- Protects a strip of three LEDs under a drone's arm, lets their light out, and holds the strip in place.
- Distances run along the arm from the body centre; depths go down from the arm's flat underside.
- LED strip: 27 x 5 x 0.8, lying flat on the underside between 72 and 99, LEDs facing down, with holes for the screws.
- Screws: 1.4 mm, from below, at 75 and 96. The outer one also clamps the two halves of the arm together.
- Free room: from 67.5, where the body steps down, to 102, where the gear's housing begins.
- Gets scraped and knocked in rough landings.
- Quantity: 400,000 a year.

The cover has to pass light and take both knocks and screw force. Polycarbonate does all three, where a clear styrene would crack around the screws.

It is a shallow moulded boat with round ends, 4.4 mm deep at the inner screw and 3.6 mm at the outer. Its walls are 1.05 mm. Below the strip that leaves 1.7 mm or more for the LEDs.

Around each screw stands a hollow column that ends 0.8 mm short of the arm, exactly the thickness of the strip. Tightening the screws therefore clamps the strip, with no glue or clips. The heads sink into wells in the columns, clear of the ground, and only 1.05 mm of plastic lies between head and strip.

The round ends are centred on the two screws and almost fill the room between body step and gear housing.

The part in FreeCAD (millimetres):

```python
"""Light cover, drawn in its place: x runs out along the arm from the body centre, z is the height above the floor, and the arm's underside lies at DECK."""

import math
import FreeCAD as App
import Part
from FreeCAD import Vector

DRAFT = 1.5
CLEAR_D = 1.6
WELL_D = 3.1
BELLY = 50
DECK = 57
COVER_ROWS = [(75, 7.2, -4.4, 0.7), (85.5, 6.5, -4, 0.7), (96, 5.9, -3.6, 0.7)]
COVER_WALL, COVER_SCREWS = 1.05, (COVER_ROWS[0][0], COVER_ROWS[-1][0])
STRIP = (27, 5, 0.8)


def tan(degrees):
    return math.tan(math.radians(degrees))


def post(x, y, root, tip, d, draft=0.0):
    """A boss or core pin along z: d across at its tip, wider toward its root by the draft."""
    at, length = Vector(x, y, root), tip - root
    if draft:
        return Part.makeCone(d / 2 + length * tan(draft), d / 2, length, at)
    return Part.makeCylinder(d / 2, length, at)


def row_at(rows, x):
    """The row at x, on curves that pass through the given rows and never overshoot them."""
    rates = [[(v - u) / (b[0] - a[0]) for u, v in zip(a, b)] for a, b in zip(rows, rows[1:])]
    slopes = [rates[0], *([2 * p * q / (p + q) if p * q > 0 else 0 for p, q in zip(a, b)] for a, b in zip(rates, rates[1:])), rates[-1]]
    k = min(max(sum(r[0] <= x for r in rows), 1), len(rows) - 1) - 1
    h = rows[k + 1][0] - rows[k][0]
    t = (x - rows[k][0]) / h
    return [(1 + 2 * t) * (1 - t) ** 2 * a + t * (1 - t) ** 2 * h * p + t * t * (3 - 2 * t) * b + t * t * (t - 1) * h * q
            for a, b, p, q in zip(rows[k], rows[k + 1], slopes[k], slopes[k + 1])]


def even(rows, count):
    first, last = rows[0][0], rows[-1][0]
    return [row_at(rows, first + (last - first) * k / (count - 1)) for k in range(count)]


def flank(x, half, high, full, z, side):
    """One side of a section, from its rim at height z to its crown; full is 0.55 for an ellipse and 1 for nearly square."""
    lean = full * abs(high) * tan(2 * DRAFT)
    curve = Part.BezierCurve()
    curve.setPoles([
        Vector(x, side * half, z),
        Vector(x, side * (half - lean), z + full * high),
        Vector(x, side * full * half, z + high),
        Vector(x, 0, z + high),
    ])
    return curve.toShape()


def hull(rows, z, inset, ends):
    """A half body along x through rows (x, half width, height, fullness), flat at z and turned round at its ends."""
    slopes = [0, *((b[1] - a[1]) / (b[0] - a[0]) for a, b in zip(rows, rows[2:])), 0]
    rows = [(x, w - inset * math.hypot(1, s), h - math.copysign(inset, h), f) for (x, w, h, f), s in zip(rows, slopes)]
    sections = [Part.Wire([flank(*r, z, 1), flank(*r, z, -1), Part.makeLine(Vector(r[0], -r[1], z), Vector(r[0], r[1], z))]) for r in rows]
    middle = Part.makeLoft(sections, True, False, False, 8)
    noses = []
    for end in ends:
        x, w, h, f = rows[-1 if end > 0 else 0]
        half = Part.Face(Part.Wire([
            flank(x, w, h, f, z, -end),
            Part.makeLine(Vector(x, 0, z + h), Vector(x, 0, z)),
            Part.makeLine(Vector(x, 0, z), Vector(x, -end * w, z)),
        ]))
        noses.append(half.revolve(Vector(x, 0, 0), Vector(0, 0, 1), 180))
    return middle.fuse(noses).removeSplitter()


def cover_body(inset):
    return hull(even(COVER_ROWS, 5), DECK, inset, ends=[1, -1])


COVER_SEAT = DECK - STRIP[2] - COVER_WALL


def cover_wells():
    return [post(x, 0, BELLY, COVER_SEAT, WELL_D, 1) for x in COVER_SCREWS]


def make_light_cover():
    """Clamps the light strip under an arm."""
    hollow = cover_body(COVER_WALL).cut([post(x, 0, BELLY, DECK - STRIP[2], WELL_D + 2 * COVER_WALL, 1) for x in COVER_SCREWS])
    cover = cover_body(0).cut(hollow)
    cover = cover.cut(cover_wells() + [post(x, 0, BELLY, DECK, CLEAR_D) for x in COVER_SCREWS])
    return cover.removeSplitter()


result = make_light_cover()
Part.show(result)
```
